This is the casing of the robot's slurry pump, 30 a year. Datum: the impeller's axis and the middle plane of its chamber, z up, x forward, y left.

The impeller turns clockwise from above. Its vanes reach a radius of 79 and its rim 82. The vanes stand from z −25 to 27, and the shroud above them ends at 37. The lower plug ends at z −27, level with the chamber's floor. Stones up to 15 mm come through. Above and below, plugs with O-rings close 168 mm openings in faces at z ±48. Both use M8 on a circle of 188: six above, at 30 degrees and every 60 from there; four below, at 60, 120, 240 and 300.

The discharge pipe stands upright at x 94, y −125. Its 84 mm spigot enters 30 deep from a face at z 88, with an O-ring and two M10 bolts 132 apart along x.

Lift cylinders pass 210 to each side. Pressure is 3 bar, in abrasive sludge. Our largest lathe swings 500.

A spiral with an upright outlet is a job for sand casting, with one core for the whole inside. I choose ductile iron, which takes a stone's knock better than grey iron.

The outside grows in three quarter arcs, 130, 150 and 170 in radius, toward the outlet. The cutwater stands at 100, so it is 21 off the vanes and 18 off the rim, and a 15 mm stone isn't nipped. Its nose is rounded to 9.

Pressure asks little of the outer wall: 0.3 MPa × 160 / 10 is 5 MPa. It bends the flat sides harder. Taken as loose strips that reach 86 in from the outer wall to the opening, they carry 0.3 × 86² / 2 themselves and 0.3 × 84 / 2 × 86 from the plug, together 2190 N mm on each mm of width. Over 10² / 6 that is 132 MPa, and ductile iron yields at about 250. The 10 mm wall is there for the iron to run and for wear.

The wall is far thinner at the ten M8 holes, where from face to chamber is 21. With threads 14 deep the drill's point would reach 18.5 and leave 2.5, less what the core shifts. The screws enter 11 at most, so the threads are 12 deep and drilled 14.5, and the point reaches 16.5. That leaves 4.5, less the same shift, and there the casing will still wear through first. The sides have 2 degrees of draft from the middle plane.

The outlet is too far off centre for our lathe, so openings, faces and the spigot's seat are milled and bored. Three lugs hold the casting on the mill. The bores' mouths have 30 degree chamfers, so the O-rings slide in uncut.

The model, in CadQuery:

```python
"""Volute."""

import math
import cadquery as cq

PUMP_FACE = 48
CHAMBER_H = 27
VOLUTE_WALL = 10
SPIRAL_R, SPIRAL_STEP = 130, 20
CUTWATER_R, CUTWATER_NOSE, CUTWATER_AT = 100, 9, -45  # 21 clear of the vanes, so that a 15 mm stone isn't nipped
RISER_AT = (94, -125)
BOWL_D = 104
OUTLET_TOP = 88
RISER_SEAT = 84
RISER_BOLTS = 132
RISER_EAR_R = 12
VOLUTE_LUGS = ((186, 20), (168, 100), (138, 235))  # radius and angle of the lugs that hold it on the mill
OPENING_D = 168
PUMP_PCD = 188
PUMP_FLANGE_D = 208
PITCH = {3: 0.5, 4: 0.7, 5: 0.8, 6: 1, 8: 1.25, 10: 1.5, 12: 1.75, 16: 2, 20: 2.5, 33: 2}
CLEAR = {3: 3.4, 4: 4.5, 5: 5.5, 6: 6.6, 8: 9, 10: 11, 12: 13.5, 16: 16.5, 20: 21}
SIDES = (-1, 1)  # below, above


def polar(r, angle, centre=(0, 0)):
    return centre[0] + r * math.cos(math.radians(angle)), centre[1] + r * math.sin(math.radians(angle))


def circle_of(pcd, count, start=0):
    return [polar(pcd / 2, start + 360 * k / count) for k in range(count)]


def tangent(point, centre, r, side):
    """Where a line from the point touches the circle; side 1 is anticlockwise from the point."""
    dx, dy = point[0] - centre[0], point[1] - centre[1]
    return polar(r, math.degrees(math.atan2(dy, dx) + side * math.acos(r / math.hypot(dx, dy))), centre)


def disc(d, z0, z1, at=(0, 0)):
    return cq.Workplane(origin=(*at, z0)).circle(d / 2).extrude(z1 - z0)


def cone(r0, r1, h, at=(0, 0), z=0, way=1):
    return cq.Solid.makeCone(r0, r1, h, cq.Vector(*at, z), cq.Vector(0, 0, way))


def lead_in(d, z, way, size, angle, at=(0, 0)):
    """Chamfers the mouth of a bore in the face at z, which looks the given way."""
    deep = size / math.tan(math.radians(angle))
    return cone(d / 2, d / 2 + size, deep, at, z - way * deep, way)


def core_size(d):
    core = d - PITCH[d]
    return round(core * 4) / 4 if core > 13 else round(core * 20) / 20


def tapped(d, depth):
    """A blind thread, down from z = 0; the drill goes two pitches deeper."""
    core, deep = core_size(d), depth + 2 * PITCH[d]
    return (
        cq.Workplane("XZ")
        .polyline([(0, 0), (d / 2, 0), (d / 2, -depth), (core / 2, -depth), (core / 2, -deep), (0, -deep - 0.3 * core)])
        .close()
        .revolve(360, (0, 0, 0), (0, 1, 0))
    )


DECK_BOLTS = [polar(PUMP_PCD / 2, a) for a in (60, 120, 240, 300)]


def scroll(inset):
    """Three quarter circles that grow clockwise, and the throat to the outlet; drafted to both sides of the parting."""
    a, r = SPIRAL_STEP / 2, SPIRAL_R - inset
    near, rear, far, front = (-a, a - r), (-a - r, a), (a, a + r + SPIRAL_STEP), (a + r + 2 * SPIRAL_STEP, -a)
    throat = (RISER_AT[0] + BOWL_D / 2 - 1.2 * inset, near[1])
    outline = (
        cq.Workplane()
        .moveTo(*near)
        .threePointArc(polar(r, 225, (-a, a)), rear)
        .threePointArc(polar(r + SPIRAL_STEP, 135, (a, a)), far)
        .threePointArc(polar(r + 2 * SPIRAL_STEP, 45, (a, -a)), front)
        .tangentArcPoint(throat, relative=False)
        .close()
    )
    plan = cq.Sketch().face(outline.val()).vertices(cq.selectors.NearestToPointSelector((*throat, 0))).fillet(36 - inset)
    return (
        cq.Workplane()
        .placeSketch(plan)
        .extrude(CHAMBER_H + VOLUTE_WALL - inset, taper=2)
        .faces(">Z")
        .edges()
        .fillet(18 - inset)
        .mirror("XY", union=True)
    )


def bowl(d, top):
    """The outlet: a cup under an upright, drafted socket."""
    foot, corner = (0, 7 - d / 2), (d / 2 - 1.5, 7 - d / 2)
    half = (
        cq.Sketch()
        .polygon([foot, corner, (d / 2, 0), (d / 2 - 0.02 * top, top), (0, top), foot])
        .vertices(cq.selectors.NearestToPointSelector((*corner, 0)))
        .fillet(d / 2 - 14)
    )
    return cq.Workplane("XZ").placeSketch(half).revolve(360, (0, 0, 0), (0, 1, 0)).translate((*RISER_AT, 0))


GATE_PAD = (SPIRAL_R + 2.5 * SPIRAL_STEP + 1, -SPIRAL_STEP / 2)


def volute_outside():
    casting = scroll(0)
    for way in SIDES:
        casting = casting.union(cone(PUMP_FLANGE_D / 2 + 2, PUMP_FLANGE_D / 2, PUMP_FACE, way=way))
    casting = casting.union(bowl(BOWL_D, OUTLET_TOP))
    for height, taper in ((OUTLET_TOP, 1.2), (-12, 30)):  # ears for the riser's flange
        ears = cq.Workplane().center(*RISER_AT).slot2D(RISER_BOLTS + 2 * RISER_EAR_R + 2, 2 * RISER_EAR_R + 2)
        casting = casting.union(ears.extrude(height, taper=taper))
    web_at = polar(PUMP_FLANGE_D / 2, math.degrees(math.atan2(RISER_AT[1], RISER_AT[0])))
    casting = casting.union(cone(30, 28, PUMP_FACE - 3, web_at))  # web between flange and outlet
    for lug in VOLUTE_LUGS:
        for way in SIDES:
            casting = casting.union(cone(18, 17, 7, polar(*lug), way=way))
    # pad that the gate is milled back to
    return casting.union(cq.Workplane().center(*GATE_PAD).rect(14, 34).extrude(6, both=True, taper=5))


def volute_inside():
    nose, outer = polar(CUTWATER_R + CUTWATER_NOSE, CUTWATER_AT), (RISER_AT[0] - 38, -SPIRAL_R)
    tip = polar(CUTWATER_R, CUTWATER_AT)
    cutwater = (
        cq.Workplane()
        .moveTo(*polar(70, CUTWATER_AT - 90, tip))
        .lineTo(*outer)
        .lineTo(*tangent(outer, nose, CUTWATER_NOSE, 1))
        .threePointArc(polar(CUTWATER_NOSE, CUTWATER_AT + 90, nose), tip)
        .close()
        .extrude(CHAMBER_H + 1, both=True)
    )
    return scroll(VOLUTE_WALL).cut(cutwater).union(bowl(RISER_SEAT - 4, OUTLET_TOP))


RISER_DEPTH, RISER_THREAD, RING_LEAD = 30, (10, 20), (1.2, 30)
RISER_HOLES = [polar(RISER_BOLTS / 2, a, RISER_AT) for a in (0, 180)]

volute = volute_outside().cut(volute_inside()).cut(disc(OPENING_D, -PUMP_FACE, PUMP_FACE))
for way in SIDES:
    volute = volute.cut(lead_in(OPENING_D, way * PUMP_FACE, way, *RING_LEAD))
volute = volute.cut(disc(RISER_SEAT, OUTLET_TOP - RISER_DEPTH, OUTLET_TOP, RISER_AT))
volute = volute.cut(lead_in(RISER_SEAT, OUTLET_TOP, 1, *RING_LEAD, at=RISER_AT))
for x, y in RISER_HOLES:
    volute = volute.cut(tapped(*RISER_THREAD).translate((x, y, OUTLET_TOP)))
for lug in VOLUTE_LUGS:
    volute = volute.cut(disc(CLEAR[6], -7, 7, polar(*lug)))
volute = volute.cut(cq.Workplane().box(10, 40, 14, centered=(False, True, True)).translate((*GATE_PAD, 0)))

pump_hole = tapped(8, 12)  # leaves 4.5 between the drill's point and the chamber
for x, y in circle_of(PUMP_PCD, 6, 30):
    volute = volute.cut(pump_hole.translate((x, y, PUMP_FACE)))
for x, y in DECK_BOLTS:
    volute = volute.cut(pump_hole.rotate((0, 0, 0), (1, 0, 0), 180).translate((x, y, -PUMP_FACE)))

result = volute
```
